A toy robot has five push keys on its belly, and this part is the frame that holds them and a plain panel below them; 100,000 are needed a year. Measured from the centre of the middle key on the frame's front face, with v upward, the frame sits in a recess whose floor is 7.5 mm back, 39.9 mm wide at v = 16.5 and 18.1 mm wide at v = -83, while a rubber key mat lies 7.4 mm back and a circuit board 9.1 mm back, held by 2.2 mm screws at v = 16.2 and -20.6. The recess floor is 1.6 mm thick, with the board against its back, and is open for the mat and the screws from v = 18.7 to -30.8, up to 35.4 mm wide. The middle key is 11.2 mm across, four more surround it down to v = -14.3 with 2.9 mm between them, all have flanges 0.75 mm wide to stop them from behind, the panel starts near v = -18 with two 5.3 mm posts at v = -39 and -64, and a child may push on the frame with 110 N.

The frame has many openings and fine bars, and 100,000 a year pays for a mould, so it is injection moulded in ABS and then painted. It is a shallow tray with its open side to the recess. Near the top corners it widens from 33 mm at the face to 39.6 mm at the recess floor, which gives ample draft and leaves 0.15 mm a side in the recess. A push runs down the 1.6 mm rim to the recess floor.

The face is also 1.6 mm thick, and the key flanges stop behind it. Each window has 0.25 mm of play, which leaves bars 2.4 mm wide between the keys. Ribs reach 7.5 mm back, so they press the mat by 0.1 mm and keep it flat.

The panel lies in a pocket 1.2 mm deep over a 1.3 mm floor, with 5.7 mm holes for its posts. A small notch at the pocket's top edge clears the panel's gate. Two bosses take the board's screws.

The model, in build123d:

```python
"""Keypad bezel."""

import math
from functools import cache
from build123d import *

WALL, RIB = 1.6, 1.0
CORNER_R, ROOT_R = 0.8, 0.4  # radii of inside corners; this part has only the second: in the tray, at the roots of its cross rib and round the pocket's floor
DRAFT = 0.6
GATE_GAP = 0.5  # beside a gate, for its vestige
SCREW = (2.6, 8)
SMALL_SCREW = (2.2, 6.5)
BOSS_D = 5.2
BOARD_T = 1.2
PAD_DEPTH = 7.5
PAD_FACE, PAD_ROOT = (16.4, 13.4, 16.5, -80.4, 7.1), (19.8, 16.4, 19.8, -83, 8.9)  # crown, top corner and its half width, foot and its half width
INSERT_TOP, INSERT_SINK, INSERT_POST_V = -18.2, 1.2, (-39, -64)
WALK_D = 11.2
KEY_BAR = 2.9
KEY_FOOT = -14.3
KEY_PLAY = 0.25
KEY_FLANGE = 0.75
KEY_AT = {"Walk": (0, 0), "Stories": (9, 8), "Light": (-9, 8), "Science": (8.3, -8.6), "Music": (-8.3, -8.6)}  # where each key presses the mat
KEY_SCREW_V = (16.2, -20.6)


def tan(degrees):
    return math.tan(math.radians(degrees))


def outline(corners, radius=0):
    """A closed outline; radius: one for all corners, or one for each."""
    face = Face(Wire.make_polygon(corners))
    for corner, r in zip(corners, radius if isinstance(radius, (list, tuple)) else [radius] * len(corners)):
        if r:
            face = face.fillet_2d(r, [face.vertices().sort_by_distance(Vector(corner))[0]])
    return face.outer_wire()


def oblong(x0, x1, y0, y1, radius=0, less=0):
    return outline([(x0 + less, y0 + less), (x1 - less, y0 + less), (x1 - less, y1 - less), (x0 + less, y1 - less)], radius and max(radius - less, 0.3))


def half_section(profile):
    """The sketch of a turned piece, from (radius, height); a pair of points stands for an arc through the first to the second."""
    edges, last = [], profile[0]
    for step in [*profile[1:], profile[0]]:
        points = step if isinstance(step[0], tuple) else (step,)
        if points[-1] != last:
            edges.append(Edge.make_three_point_arc(last, *points) if len(points) == 2 else Edge.make_line(last, *points))
        last = points[-1]
    return Plane((0, 0, 0), (*polar(1, 37), 0), (*polar(1, -53), 0)) * Face(Wire(edges))


def spun(profile, plane=Plane.XY):
    return plane * Solid.revolve(half_section(profile), 360, Axis.Z)


def prism(shape, start, end, plane=Plane.XY):
    """An outline drawn straight along a plane's normal."""
    return Solid.extrude(plane.offset(start) * (Face(shape) if isinstance(shape, Wire) else shape), plane.z_dir * (end - start))


def tapered(levels, plane=Plane.XY, ruled=True):
    """A solid through outlines, given as (height, outline)."""
    return Solid.make_loft([plane.offset(height) * wire for height, wire in levels], ruled)


def peg(plane, d, start, end, draft=DRAFT, at=(0, 0)):
    """A round pin, boss or hole along a plane's normal: d across at start, and wider by its draft toward end."""
    return spun([(0, start), (d / 2, start), (d / 2 + abs(end - start) * tan(draft), end), (0, end)], plane.shift_origin(plane.from_local_coords((*at, 0))))


def blade(plane, x0, x1, y0, y1, start, end, draft=DRAFT, radius=0):
    """A rib, block or pocket along a plane's normal, wider by its draft toward end."""
    if not draft:
        return prism(oblong(x0, x1, y0, y1, radius), start, end, plane)
    x0, x1, y0, y1 = *sorted((x0, x1)), *sorted((y0, y1))
    return tapered([(start, oblong(x0, x1, y0, y1, radius)), (end, oblong(x0, x1, y0, y1, radius, -abs(end - start) * tan(draft)))], plane)


def cut(*shapes):
    add(shapes, mode=Mode.SUBTRACT)


def sharp_edges(shape, hollow=True):
    """The sharp edges that lie in the hollows of a shape, or those that stand out."""
    met, found = {}, ShapeList()
    for face in shape.faces():
        for edge in face.edges():
            met.setdefault(edge, []).append((face, edge))
    for (face, edge), (other, _) in (pair for pair in met.values() if len(pair) == 2):
        a, b = face.normal_at(edge @ 0.5), other.normal_at(edge @ 0.5)
        if a.get_angle(b) > 40 and (a.cross(b).dot(edge % 0.5) < 0) == hollow:
            found.append(edge)
    return found


def rounded(solid, end, radius=CORNER_R):
    """A block or pocket with the edges of its lowest (0) or highest (-1) face rounded."""
    return solid.fillet(radius, solid.faces().sort_by(Axis.Z)[end].edges())


def seat(plane, x, y, height):
    """Where a screw's head bears: its normal points at the driver."""
    return Plane(plane.from_local_coords((x, y, height)), plane.x_dir, plane.z_dir)


def boss(screw, floor=WALL, length=60, d=BOSS_D):
    return peg(screw, d, -floor, -floor - length)


def pilot(screw, depth, floor=WALL, size=SCREW):
    """The hole that a screw cuts its thread in, with a lead-in."""
    r = round(0.8 * size[0], 1) / 2 + 0.05
    return spun([(0, -floor), (r + 0.3, -floor), (r, -floor - 0.4), (r - (depth - 0.4) * tan(DRAFT), -floor - depth), (0, -floor - depth)], screw)


AHEAD = Plane.XZ  # its normal points to -y; only a default below, which this part does not use


def round_room(room, seam=AHEAD):
    """Rounds the corners of the room in a shell, and so the roots of the ribs cut from it so far; the edges in the seam's plane, here the tray's open side, stay sharp."""
    fillet([edge for edge in sharp_edges(room.part, hollow=False) if abs(seam.to_local_coords(edge.center()).Z) > 0.01], ROOT_R)


def turned_over(plane):
    """The same plane, looked at from its back; its y stays."""
    return Plane(plane.origin, -plane.x_dir, -plane.z_dir)


PAD_BACK = -PAD_DEPTH - WALL
KEY_SCREWS = [seat(turned_over(Plane.XY), 0, v, BOARD_T - PAD_BACK) for v in KEY_SCREW_V]


def pad_outline(sizes, less=0, radius=4):
    """The keypad's shield: a crowned top, straight flanks and a narrow foot."""
    crown, top, wide, foot, narrow = sizes
    with BuildSketch() as shield:
        with BuildLine():
            Polyline((wide - less, top - less * 0.8), (narrow - less, foot + less), (less - narrow, foot + less), (less - wide, top - less * 0.8))
            ThreePointArc((less - wide, top - less * 0.8), (0, crown - less), (wide - less, top - less * 0.8))
        make_face()
        fillet(shield.vertices().group_by(Axis.Y)[-1], max(radius - less, 1))
        fillet(shield.vertices().group_by(Axis.Y)[0], max(radius * 0.65 - less, 0.8))
    return shield.face().outer_wire()


@cache
def key_outline(name, grow=0):
    """One of the four keys round the middle one, or that one."""
    if name == "Walk":
        return Wire.make_circle(WALK_D / 2 + grow)
    x, v = KEY_AT[name]
    bar = KEY_BAR / 2 - grow
    shield = pad_outline(PAD_FACE, 2 - grow, 4.5)
    with BuildSketch() as key:
        add(Face(shield))
        add(Face(oblong(math.copysign(bar, x), math.copysign(30, x), *((bar, 30) if v > 0 else (KEY_FOOT - grow, -bar)))), mode=Mode.INTERSECT)
        Circle(WALK_D / 2 + KEY_BAR - grow, mode=Mode.SUBTRACT)
        fillet([p for p in key.vertices() if v < 0 or abs(p.X) < bar + 0.01 or p.Y < bar + 0.01], max(1.3 + grow, 0.3))
    return key.face().outer_wire()


def insert_outline(less):
    crown, top, wide, foot, narrow = PAD_FACE
    half = narrow + (wide - narrow) * (INSERT_TOP - foot) / (top - foot)
    return pad_outline((INSERT_TOP + 1.5, INSERT_TOP + 1, half, foot, narrow), less, 2.8)


def bezel_body(wall=0):
    return tapered([(-wall, pad_outline(PAD_FACE, wall * 0.55)), (-PAD_DEPTH, pad_outline(PAD_ROOT, wall, 5))])


bar_v = KEY_FOOT - KEY_FLANGE - 1
with BuildPart() as room:
    add(bezel_body(WALL))
    cut(blade(Plane.XY, -30, 30, -90, bar_v, 0, -INSERT_SINK - 1.3, 0))
    cut(blade(Plane.XY, -30, 30, bar_v - RIB / 2, bar_v + RIB / 2, -PAD_DEPTH, 0))  # this rib and the next two press the mat
    round_room(room, Plane.XY.offset(-PAD_DEPTH))
    cut(*(blade(Plane.XY, x, 2 * x, -0.45, 0.45, -PAD_DEPTH, 0) for x in (11, -11)))
    cut(*(boss(screw, BOARD_T, 9, 2 * SMALL_SCREW[0]) for screw in KEY_SCREWS))
with BuildPart() as bezel:
    add(bezel_body())
    cut(room.part, rounded(prism(insert_outline(1.1), 1, -INSERT_SINK), 0, ROOT_R))
    cut(blade(Plane.XY, -1.5, 1.5, INSERT_TOP - 1, INSERT_TOP + 0.25 + GATE_GAP, ROOT_R - INSERT_SINK, 1, radius=0.3))  # for the insert's gate
    add([boss(screw, BOARD_T, 2.5, 2 * SMALL_SCREW[0]) for screw in KEY_SCREWS])
    cut(*(prism(key_outline(name, KEY_PLAY), 1, -WALL - 0.01) for name in KEY_AT))
    cut(*(pilot(screw, 5.85, BOARD_T, SMALL_SCREW) for screw in KEY_SCREWS), *(peg(Plane.XY, BOSS_D + 0.5, 0, -4, 0, (0, v)) for v in INSERT_POST_V))

result = bezel.part
```
